A belt drive in a robot's shoulder column is reached through an opening in the column's side. Close it so that the column looks whole and fingers stay out. 120 a year.

From the shoulder axis, X forward, Y up, Z outward, in mm:
- The column runs from X −44 to 68. Its side face is at Z 58, its upright edges there are rounded to 25.5, and its walls lean in by 1°.
- The opening starts at Y −122. Its upper edge runs through (80, −63), (40, −32), (0, −32), (−22, −50), (−30, −60) and (−55, −60). These are its edges at the side face. Its walls lean in by 1°, so at the seat it is 0.44 smaller all round.
- A round drum, about the shoulder axis, stands above and partly over the opening. Its radius is 57 at Z 32 and, as it leans in by 1° too, 56.55 at Z 58.
- Seat at Z 34, with M3 threads at (57, −58) and (−33, −115).
- The motor pulley, 42 across at (0, −62), reaches Z 49.
- An arm swings past at Z 64.

The cover continues a drafted, rounded casting, so its outside is the column's own shape, cut to the opening with a 0.8 mm gap at the side face, which narrows to 0.36 mm at the seat. The cover meets the drum only at Z 55 to 58, where the gap is 0.9 mm.

It is a 3 mm shell. Its inside lies at Z 55, 6 mm beyond the pulley, and its outside at Z 58 leaves the arm 6 mm.

Only two threads are available, at opposite corners. Each gets a solid boss that stands on the seat at Z 34. The screw heads sit in recesses 14 mm above the seat, so they clamp a short, stiff column of material and stay below the surface. The boss at the front also fills the corner of the upper edge.

A curved shell with bosses inside would need a costly mould. At 120 a year it is printed in resin and painted to match.

The model, in CadQuery:

```python
"""Belt cover. The column's near side below the drum."""

import math
import cadquery as cq

J2_HEIGHT = 265
DRAFT = 1
SHELL = 3
COVER_BOSS = 10
M3_CLEAR, M3_SINK = 3.4, 6.5
GEAR_32_FACE = 28
J1_SEAT = 89
WAIST_T = 14
WAIST_TOP = J1_SEAT + GEAR_32_FACE + WAIST_T
FOOT_Y = WAIST_TOP - J2_HEIGHT
COLUMN_REAR = -44
COLUMN_FRONT = 68
COLUMN_NEAR = 58
COLUMN_EDGE = 26
FOOT_T = 12
BULGE, BULGE_R, COLUMN_TOP = -26, 50, (45, 24)
DRUM_R = 57
COLUMN_PARTING = COLUMN_NEAR - COLUMN_EDGE
BELT_COVER_SEAT = 34
BELT_COVER_GRIP = 14
BELT_COVER_SEAM = ((80, -63), (40, -32), (0, -32), (-22, -50), (-30, -60), (-55, -60))
BELT_COVER_SCREWS = [(57, -58), (-33, -115)]
SEAM_GAP = 0.5


def niche(point, out, width, depth):
    """A round-ended recess that runs along z and is open toward out."""
    plane = cq.Plane(origin=point, xDir=out, normal=(0, 0, 1))
    return cq.Workplane(plane).center(10, 0).slot2D(20 + width, width).extrude(depth)


def column(inset):
    """The column's near half with its front bulge and its rounded near edges, drafted from the parting."""
    rear, front = COLUMN_REAR + inset, COLUMN_FRONT - inset
    bulge = BULGE - inset / 5
    top_x, top_y = COLUMN_TOP[0] - inset, COLUMN_TOP[1] - inset / 2
    turn = math.atan2(front - top_x, top_y - bulge)
    reach = (BULGE_R - inset) * math.tan(turn / 2)  # from the bulge's corner to the ends of its arc
    return (
        cq.Workplane("XY", origin=(0, 0, COLUMN_PARTING))
        .moveTo(rear, FOOT_Y)
        .lineTo(front, FOOT_Y)
        .lineTo(front, bulge - reach)
        .tangentArcPoint((front - reach * math.sin(turn), bulge + reach * math.cos(turn)), relative=False)
        .lineTo(top_x, top_y)
        .lineTo(rear, top_y)
        .close()
        .extrude(COLUMN_EDGE - inset, taper=DRAFT)
        .faces(">Z")
        .edges("not (<Y or >Y)")
        .fillet(COLUMN_EDGE - inset - 0.5)
    )


# The part of the column's near side that the belt cover takes.
place = (
    cq.Workplane("XY", origin=(0, 0, BELT_COVER_SEAT))
    .polyline([
        (BELT_COVER_SEAM[-1][0], FOOT_Y + FOOT_T),
        (BELT_COVER_SEAM[0][0], FOOT_Y + FOOT_T),
        *BELT_COVER_SEAM,
    ])
    .close()
    .offset2D(-0.8, "intersection")
    .extrude(COLUMN_NEAR + 1 - BELT_COVER_SEAT)
)

room = column(SHELL)
for x, y in BELT_COVER_SCREWS:
    room = room.cut(niche((x, y, 0), (x, 0, 0), COVER_BOSS, COLUMN_NEAR))
(x0, y0), (x1, y1) = BELT_COVER_SEAM[:2]
room = room.cut(niche((*BELT_COVER_SCREWS[0], 0), (y1 - y0, x0 - x1, 0), COVER_BOSS, COLUMN_NEAR))  # squares the seam's corner

cover = (
    column(0)
    .intersect(place)
    .cut(room)
    .cut(cq.Workplane("XY").circle(DRUM_R + SEAM_GAP).extrude(COLUMN_NEAR))
)
for x, y in BELT_COVER_SCREWS:
    cover = cover.cut(niche((x, y, BELT_COVER_SEAT + BELT_COVER_GRIP), (x, 0, 0), M3_SINK, COLUMN_NEAR))
cover = cover.cut(cq.Workplane("XY").pushPoints(BELT_COVER_SCREWS).circle(M3_CLEAR / 2).extrude(COLUMN_NEAR))

result = cover
```
